The upper cross slide runs on hardened iron box ways at up to 30 m/min. Beside one way we need an adjustable strip that sets the side play to 0.02 mm and can be reset as it wears.

Measure from the way's side face and the slide's upper end. The gap between way and slide is 9 mm wide there and narrows by 1 in 100 over the slide's 450 mm. It is 36.5 mm high; the way's face is 35 mm. An M8 stud stands 43 mm out of the slide's end, 19 mm from the way's face and 17.5 mm below its top, for the adjustment.

Oil arrives from below through two channels, 132.5 and 317.5 mm from the upper end. A 4 kN cut, 455 mm from the slide's middle, presses the strip with 4,000 × (455/300 + 1/2) = 8.1 kN near one end. Forty a year.

A taper that matches the gap turns a push along the slide into a fine sideways setting. The strip grows from 4.7 to 9.1 mm thick, at 1 in 100. It can move 19 mm before the inner nut meets the slide, which closes 0.19 mm: 0.02 for the first setting and 0.17 for wear.

Its head is 9 mm thick, with a 9 mm hole for the stud and a nut on each side, so it can be pushed or pulled and then locked. The cut tries to drive it out with only 8,100 × 0.01 = 81 N.

CuSn12 bronze runs well on hardened iron and can be scraped to fit after milling. At 32 mm high, with the load on about 150 mm of length, it sees 8,100 / (32 × 150) = 1.7 MPa.

A zigzag oil groove, 4 mm wide and 0.8 mm deep, follows the lower edge for 26 mm at each channel. That is longer than the adjustment, so the oil always finds it.

The model, in CadQuery:

```python
"""Long gib. Tapered 1 in 100, with 19 of travel: 2 set the play to 0.02, and the rest takes up 0.17 of wear.

x runs across the slide from its middle, with the way's side face at x = 175; y = 0 is the way's top;
z runs up along the slide from its middle, with its upper end at z = 225.
"""

import math
import cadquery as cq

PLAY = 0.04
WAY_SPAN = (95, 175)
WAY_THICK = 35
SLIDE_HALF = 205
KEEPER_SCREW_X = 194
GIB = 9
GIB_TAPER = 0.01
OIL_GROOVE = (4, 0.8)
GIB_STUD, GIB_NUT, GIB_STANDOFF = (8, 55, 12), (13, 6.8), 26  # stud: thread, length, depth in the slide; nut: flats, height
LONG_SLIDE = 450

CLEARANCE = {4: 4.5, 5: 5.5, 6: 6.6, 8: 9, 10: 11, 12: 13.5, 16: 17.5}


def oil_hole_z(length):
    return length / 4 - 20


def gib_back(length, z):
    """Where the gib's tapered back lies; its thick end is at the head."""
    return WAY_SPAN[1] + GIB - GIB_TAPER * (length / 2 - z)


GIB_Y = (1 - WAY_THICK, -2)


def gib_outline(length):
    """The gib as (x, z), with its back relieved under the head."""
    inner, tip, head = WAY_SPAN[1] + PLAY, GIB_STANDOFF - GIB_NUT[1] - length / 2, length / 2 + GIB_STANDOFF
    relief = gib_back(length, head - 12)
    return [
        (inner, tip),
        (gib_back(length, tip), tip),
        (relief, head - 12),
        (relief, head),
        (SLIDE_HALF, head),
        (SLIDE_HALF, head + GIB),
        (inner, head + GIB),
    ]


def gib_groove(length):
    """A zigzag on the sliding face, as (y, z); it runs along the lower edge where that passes the two oil channels below it as the gib is set."""
    z, low, high = oil_hole_z(length), GIB_Y[0] + 1, GIB_Y[1] - 6
    return [(high, -2 * z), (low, -z), (low, GIB_STANDOFF - z), (high, GIB_STANDOFF / 2), (low, z), (low, GIB_STANDOFF + z), (high, 2.3 * z)]


def groove_along(path, x):
    width, depth = OIL_GROOVE
    groove = cq.Workplane("YZ", origin=(x, 0, 0))
    for a, b in zip(path, path[1:]):
        dy, dz = b[0] - a[0], b[1] - a[1]
        slot = (
            cq.Workplane("YZ", origin=(x, 0, 0))
            .pushPoints([((a[0] + b[0]) / 2, (a[1] + b[1]) / 2)])
            .slot2D(math.hypot(dy, dz) + width, width, math.degrees(math.atan2(dz, dy)))
            .extrude(depth)
        )
        groove = groove.add(slot) if not groove.objects else groove.union(slot)
    return groove


length = LONG_SLIDE

face = WAY_SPAN[1] + PLAY
top = length / 2 + GIB_STANDOFF + GIB

gib = (
    cq.Workplane("XZ", origin=(0, GIB_Y[1], 0))
    .polyline(gib_outline(length))
    .close()
    .extrude(GIB_Y[1] - GIB_Y[0])
    .edges("|Y and >Z")
    .fillet(2)
)

# clearance hole for the stud
gib = gib.cut(
    cq.Workplane("XY", origin=(KEEPER_SCREW_X, -WAY_THICK / 2, top - GIB))
    .circle(CLEARANCE[GIB_STUD[0]] / 2)
    .extrude(GIB)
)

gib = gib.cut(groove_along(gib_groove(length), face))

result = gib
```
